At the rear of a robot's base, leads enter through a tunnel with an opening on top. One piece must close that opening and shield the plugs behind it.

- Datum: the robot's turning axis, and the underside of its base.
- The tunnel's top face is at 200 mm, 390 mm wide, and runs from 255 to 440 mm behind the axis. Its opening is 300 mm wide, from 290 to 402 mm back. A rubber gasket, 1 mm when squeezed, lies on the face. The face has six M6 threads, 172 mm to either side of the middle, at 275, 350 and 422 mm behind the axis.
- The tunnel is 400 mm wide at its foot.
- Sockets stand on its end wall. Plugs and the bends of their leads need 250 mm behind that wall.
- Supply leads come from either side or from behind.
- Parts of the robot turn overhead from 290 mm up.
- Coolant and chips fall on it. Fitters take it off to reach the plugs.

Closing a flat opening and roofing over some plugs are both work for one sheet. It is laser cut from 3 mm S235, bent down at both sides and zinc plated against the coolant.

The front part is a flat tongue, 390 mm wide like the tunnel's top. Nine M6 screws press it on the gasket: three along each side of the opening, and three more along the front edge, 275 mm behind the axis, one in the middle and one 86 mm to either side. With the side screws alone, the front edge has no screw for 344 mm, and over that span a 3 mm sheet bows instead of squeezing the rubber, so coolant can creep under it. The rear edge has the same span, but it lies under the hood, where no coolant falls on it. The three front screws need 6.6 mm holes in the gasket and M6 threads 11 mm deep in the base at the same places, which are asked of the designers of those two pieces.

Behind the tongue the sheet widens to a hood 410 mm wide inside, which leaves at least 5 mm beside the tunnel. The hood starts 15 mm in front of the end wall, so falling chips find no gap, and ends 285 mm behind it. Its sides hang 175 mm and stop 26 mm above the base's underside.

The rear is open, and each side is cut away at its lower rear corner, 120 mm long and 145 mm high, so leads can leave in all three directions. A window closed all round would not do: a lead that leaves through one holds the hood until it is unplugged, and its plug is under the hood. As the cut-outs are open below and behind, the hood comes off over the leads. It can't go straight up, as its sides hang 175 mm and the turning parts leave 86 mm above it. The fitter raises it 80 mm, presses the leads down under its side edges, which are then at 106 mm, and draws it off to the rear. The top lies at 204 mm, well below the turning parts.

CAD program (CadQuery, mm):

```python
"""Base cover. Closes the cable tunnel and guards the plugs.

z runs forward from the robot's turning axis, and y up from the sheet's underside, which lies 201 above the base's underside.
"""

import cadquery as cq

CLEAR = {3: 3.4, 4: 4.5, 5: 5.5, 6: 6.6, 8: 9, 10: 11, 12: 13.5, 16: 17.5, 20: 22, 24: 25}
TUNNEL_END = -440
HOOD_SCREWS = [(x, y) for x in (-275, -350, -422) for y in (-172, 172)] + [(-275, y) for y in (-86, 0, 86)]  # the last three press the front edge on the gasket
HOOD_T, HOOD_W, HOOD_TONGUE_W, HOOD_FRONT, HOOD_STEP, HOOD_END, HOOD_DROP = 3, 410, 390, -255, TUNNEL_END + 15, -725, 175
HOOD_NOTCH = [(-HOOD_DROP - 15, HOOD_END - 15), (-30, HOOD_END + 120)]  # open below and behind, so that the hood comes off over the leads
HOOD_NOTCH_R = 8


def channel(width, height, radius):
    """A block as long as the hood, standing on its lower edge, with the two upper edges rounded."""
    return (
        cq.Workplane("XY", origin=(0, -HOOD_DROP, HOOD_END))
        .box(width, height, HOOD_STEP - HOOD_END, centered=(True, False, False))
        .edges("|Z and >Y")
        .fillet(radius)
    )


hood = channel(HOOD_W + 2 * HOOD_T, HOOD_DROP + HOOD_T, 2 * HOOD_T).cut(channel(HOOD_W, HOOD_DROP, HOOD_T))

tongue = cq.Workplane("XY", origin=(0, 0, HOOD_STEP)).box(
    HOOD_TONGUE_W, HOOD_T, HOOD_FRONT - HOOD_STEP, centered=(True, False, False)
)

(y0, z0), (y1, z1) = HOOD_NOTCH
notch = (
    cq.Workplane("YZ")
    .polyline([(y0, z0), (y1, z0), (y1, z1), (y0, z1)])
    .close()
    .extrude(HOOD_W, both=True)
    .edges("|X")
    .fillet(HOOD_NOTCH_R)
)

screws = (
    cq.Workplane("XZ")
    .pushPoints([(y, x) for x, y in HOOD_SCREWS])
    .circle(CLEAR[6] / 2)
    .extrude(-HOOD_T)
)

result = hood.union(tongue).cut(notch).cut(screws)
```
